This is the lower face of a spraying aircraft's box frame, 304 mm wide, 150 a year, hosed down daily; at full thrust the strip on each side of the tank carries 3.2 kN lengthwise. From the frame's centre (x aft, mm), M5 arm bolts pass at (±167, ±25), (±213, ±25), (±156.5, ±95.5), (±203.2, ±77.6), (±173, ±138.4) and (±219.7, ±120.5), and M4 channel screws at (±45 and ±150, ±141) and (±221, ±50 and ±76), while a tank neck 150 × 256 rises through at (-19, 0). It holds M6 engine screws at (136 and 206, ±48), M5 strap screws at (-124, ±119) and (85, ±102) and M3 board posts at (70, ±79) and (111, ±62), passes lines at (126, 99), (72, 120), (92, 120), (109, 100), (119, -104) and (-192, ±47), admits drivers at (109, ±120), (191, ±66) and (-237, ±74), and drains near (-128, ±30). Foam pads for the tank, 24 mm long and 120 mm wide, are glued under it at (-124, 0) and (90, 0).

Nearly everything here is a hole in a flat sheet, so I laser-cut it from 2.5 mm 6061-T6 and paint it against the spray.

The tank's neck sets the strength. With 2 mm clearance all round, the opening is 154 × 260 mm, and a frame 304 mm wide leaves a 22 mm strip on each side. Past a 4.5 mm channel hole, 3.2 kN gives 3,200 / (17.5 × 2.5) = 73 MPa, well below the alloy's yield. The opening's corners have an 8 mm radius, so that they don't start cracks.

Screws from below need threads that 2.5 mm of sheet can't give. Their holes are sized for pressed-in nuts: 8.7 mm for M6 and 6.4 mm for M5. The board's posts press into 4.2 mm holes.

Lines pass through 14 and 24 mm holes with grommets. Drivers get 12 mm holes under the fuel tank and 8 mm notches at the nose edge. Two 8 mm holes at (-146, ±30) drain the nose bay. At x = -128 the front foam pad, which reaches from x = -136 to -112 and 60 mm to each side, would cover both, so they stand 18 mm further forward, where they clear the pad by 6 mm.

The model, in CadQuery:

```python
"""Bottom plate."""

import math
import cadquery as cq

ROTOR_R, ARM_Z = 875, 390  # the six motors stand on a regular hexagon
CORNER_HEADING = 69  # the corner arms against the x axis
CENTRE_REACH, CORNER_REACH = 380, 424  # fold face to motor axis
CLEAR = {3: 3.4, 4: 4.5, 5: 5.5, 6: 6.6}  # ISO 273 clearance holes
CLINCH_HOLE = {3: 4.2, 4: 5.4, 5: 6.4, 6: 8.7}
FRAME_X = 232
FRAME_Y = 152
LIP = 6
PLATE_T = 2.5
CHANNEL_HOLE = 11
RAIL_SCREWS = (-150, -45, 45, 150)
WALL_SCREWS = (50, 76)
TANK_GAP, WELL_R = 2, 8  # round the tank's neck
MOUNT_AT = [(x, y) for x in (136, 206) for y in (-48, 48)]  # engine mounts
FUEL_NUT_AT = [(x, s * y) for x, y in ((109, 120), (191, 66)) for s in (-1, 1)]  # a key reaches them past the engine
ACCESS_D = 12  # for the driver, under the fuel tank's screws
LUG_X = (72, 92)
GROMMET, WIDE_GROMMET = (10, 14), (20, 24)  # bore, hole
GROMMET_AT = dict(riser=(126, 99), plus=(LUG_X[0], 120), minus=(LUG_X[1], 120), engine=(109, 100), pumps=(119, -104))
WIDE_GROMMET_AT = dict(battery=(-192, -47), nose=(-192, 47))
DRAIN_AT, DRAIN_D = [(-146, -30), (-146, 30)], 8  # ahead of the tank's foam pad, which would cover them
ROOT_BOLTS = (10, 56)
ROOT_BOLT_Y = 25
LONG_ROOT, SHORT_ROOT = (338, 252), (305, 236)  # inner end to fold face, and to the end of the taper
TANK_X = (-94, 56)
TANK_NECK_Y = 128
BELLY_TOP = 348
FRONT_BELLY = [(36, 106), (102, 178), (102, BELLY_TOP)]
REAR_BELLY = [(40, 106), (85, 146), (85, BELLY_TOP)]
STRAP_HOLE = 17
FRONT_STRAP, REAR_STRAP = (-124, 25), (85, 30)  # middle, width
RADIATOR_SCREW = (-237, 74)
DRIVER_D = 8  # ways for the driver, in line with the radiator's screws
BOARD_AT = [(x, s * y) for x, y in ((70, 79), (111, 62)) for s in (-1, 1)]
sin = lambda a: math.sin(math.radians(a))
cos = lambda a: math.cos(math.radians(a))
circle = lambda d, n, first=0: [(d / 2 * cos(first + 360 * k / n), d / 2 * sin(first + 360 * k / n)) for k in range(n)]


def arm_frames():
    """Each arm's frame at its motor's axis, its reach from the fold, and its root. Arm 1 points along +x."""
    headings = (0, CORNER_HEADING, 180 - CORNER_HEADING, 180, 180 + CORNER_HEADING, -CORNER_HEADING)
    return [(cq.Location((x, y, ARM_Z), (0, 0, 1), h), *((CORNER_REACH, SHORT_ROOT) if k % 3 else (CENTRE_REACH, LONG_ROOT)))
            for k, ((x, y), h) in enumerate(zip(circle(2 * ROTOR_R, 6), headings))]


def xyz(place, x=0, y=0, z=0):
    return (place * cq.Location((x, y, z))).toTuple()[0]


ARMS = arm_frames()
ROOTS = [pod * cq.Location((-reach - root[0], 0, 0)) for pod, reach, root in ARMS]
COLUMN_AT = [(x, y) for x in ROOT_BOLTS for y in (-ROOT_BOLT_Y, ROOT_BOLT_Y)]
ROOT_BOLT_AT = [xyz(root, *at)[:2] for root in ROOTS for at in COLUMN_AT]
CHANNEL_SCREW_AT = [(x, s * (FRAME_Y - CHANNEL_HOLE)) for x in RAIL_SCREWS for s in (-1, 1)] + [
    (e * (FRAME_X - CHANNEL_HOLE), s * y) for e in (-1, 1) for s in (-1, 1) for y in WALL_SCREWS]
STRAP_AT = [(x, s * (belly[1][0] + STRAP_HOLE)) for (x, _), belly in ((FRONT_STRAP, FRONT_BELLY), (REAR_STRAP, REAR_BELLY)) for s in (-1, 1)]
RADIATOR_AT = [(RADIATOR_SCREW[0], s * RADIATOR_SCREW[1]) for s in (-1, 1)]


def rounded_plate(x, length, width, r):
    """A plate with rounded corners, its middle at x."""
    return cq.Workplane("XY").moveTo(x, 0).rect(length, width).extrude(PLATE_T).edges("|Z").fillet(r)


nose = FRAME_X + LIP
well = rounded_plate(sum(TANK_X) / 2, TANK_X[1] - TANK_X[0] + 2 * TANK_GAP, 2 * (TANK_NECK_Y + TANK_GAP), WELL_R)
plate = rounded_plate((FRAME_X - nose) / 2, FRAME_X + nose, 2 * FRAME_Y, 3).cut(well)

for d, at in ((CLEAR[5], ROOT_BOLT_AT), (CLEAR[4], CHANNEL_SCREW_AT),
              (CLINCH_HOLE[6], MOUNT_AT), (ACCESS_D, FUEL_NUT_AT), (GROMMET[1], GROMMET_AT.values()), (WIDE_GROMMET[1], WIDE_GROMMET_AT.values()),
              (CLINCH_HOLE[5], STRAP_AT), (CLINCH_HOLE[3], BOARD_AT), (DRAIN_D, DRAIN_AT), (DRIVER_D, RADIATOR_AT)):
    plate = plate.cut(cq.Workplane("XY").pushPoints(list(at)).circle(d / 2).extrude(PLATE_T))

result = plate
```
